This is the last pinion of a servo's gear train, and the most heavily loaded: at stall it passes 0.74 N m from the wheel fixed on it to the output wheel. It turns in grease on a 2.0 mm hardened pin, in a space 5.8 mm long. Measured from the lower end of that space, the output wheel (33 teeth, module 0.4, profile shifted in by 0.4 module, 8.8 mm away) lies from 0.1 to 4.1 mm, and the plate of its own wheel from 4.4 to 5.65 mm; 20,000 are needed a year.

Centre distance and ratio leave room for 11 teeth. That few would be undercut, so the profile is shifted out by 0.4 module, which matches the output wheel. Full tips would be only 0.11 mm wide and would harden right through; topped to 5.44 mm they keep 0.18 mm and a soft core.

16MnCr5 is turned, reamed, hobbed and case-hardened, for flanks that see some 2,360 MPa at stall. The bore of 2.02 mm leaves 0.85 mm of steel under the teeth.

The same teeth drive the wheel. At one end they are turned down to 4.8 mm over 1.35 mm and pressed into a toothed hole. There 0.74 N m puts about 47 MPa on the eleven flanks, with no key or weld. The overall length of 5.7 mm leaves 0.1 mm of end play.

CAD program (CadQuery, mm):

```python
"""Third pinion, drawn upside down: z = 0 is the stub end, which is the upper one in the servo."""

import math
import cadquery as cq

STAGES = [(0.3, 8, 39, 0.03), (0.3, 11, 41, 0.02), (0.3, 11, 41, 0.02), (0.4, 11, 33, 0.015)]  # 0.3 is the finest hob
SHIFT, PRESSURE_ANGLE = 0.4, 20  # pinions are shifted out, wheels in
CENTRE_PIN = (2.0, 13)
SECOND_PIN = (1.5, 9)
GEAR_PLAY = 0.02
PINION_TIP = {0: 3.14, 1: 4.08, 2: 4.08, 3: 5.44}  # topped, so that the tips keep a soft core
PINION_LENGTH = {0: 1.8, 1: 2.75, 2: 4.15, 3: 5.7}
PINION_CHAMFER = {1: 0.25, 2: 0.1, 3: 0.1}  # the first's takes its tips in under the output wheel's
STUB_D = {1: 3.6, 2: 3.6, 3: 4.8}  # the turned-down teeth that go into the wheel
STUB_LENGTH = {1: 1.0, 2: 1.45, 3: 1.35}
GEAR_CHAMFER = 0.1


def polar(radius, degrees):
    return radius * math.cos(math.radians(degrees)), radius * math.sin(math.radians(degrees))


def toothed(z, module, teeth, shift, thinning, outside):
    """Involute teeth at height z, the first on +X."""
    pitch_r, alpha = module * teeth / 2, math.radians(PRESSURE_ANGLE)
    base_r, root_r, tip_r = pitch_r * math.cos(alpha), pitch_r + module * (shift - 1.25), outside / 2
    thickness = module * (math.pi / 2 + 2 * shift * math.tan(alpha)) - thinning

    def half_tooth(r):
        roll = math.acos(min(base_r / r, 1))
        return math.degrees(thickness / 2 / pitch_r + math.tan(alpha) - alpha - math.tan(roll) + roll)

    foot_r, step = root_r + module / 4, 360 / teeth
    start_r = max(base_r, foot_r)
    flank = [start_r + (tip_r - start_r) * (k / 4) ** 1.5 for k in range(5)]

    outline = cq.Workplane("XY", origin=(0, 0, z)).moveTo(*polar(foot_r, -half_tooth(foot_r)))
    for k in range(teeth):
        middle = k * step
        rising = [polar(r, middle - half_tooth(r)) for r in flank]
        falling = [polar(r, middle + half_tooth(r)) for r in reversed(flank)]
        if start_r > foot_r:
            outline = outline.lineTo(*rising[0])
        outline = (
            outline.spline(rising[1:], includeCurrent=True)
            .threePointArc(polar(tip_r, middle), falling[0])
            .spline(falling[1:], includeCurrent=True)
        )
        if start_r > foot_r:
            outline = outline.lineTo(*polar(foot_r, middle + half_tooth(foot_r)))
        outline = outline.threePointArc(
            polar(root_r, middle + step / 2), polar(foot_r, middle + step - half_tooth(foot_r))
        )
    return outline.close()


def pinion_teeth(n, outside):
    module, teeth, _, thinning = STAGES[n]
    return toothed(0, module, teeth, SHIFT, thinning, outside)


def turned(points):
    """A half section of (diameter, z) points, turned about the Z axis."""
    section = cq.Workplane("XZ").polyline([(d / 2, z) for d, z in points]).close()
    return section.revolve(360, (0, 0, 0), (0, 1, 0))


def pinion_bore(n):
    return (SECOND_PIN if n == 2 else CENTRE_PIN)[0] + GEAR_PLAY


def pinion_outline(n):
    """Half section of a pinion's blank, from its stub end."""
    tip, stub, length, c = PINION_TIP[n], STUB_D[n], PINION_LENGTH[n], PINION_CHAMFER[n]
    return [(stub - 2 * GEAR_CHAMFER, 0), (stub, GEAR_CHAMFER), (stub, STUB_LENGTH[n]), (tip, STUB_LENGTH[n]), (tip, length - c), (tip - 2 * c, length)]


n = 3

bore, length, c = pinion_bore(n), PINION_LENGTH[n], GEAR_CHAMFER
blank = turned([(bore, c), (bore + 2 * c, 0), *pinion_outline(n), (bore + 2 * c, length), (bore, length - c)])
result = blank.intersect(pinion_teeth(n, PINION_TIP[n] + 0.02).extrude(length))
```
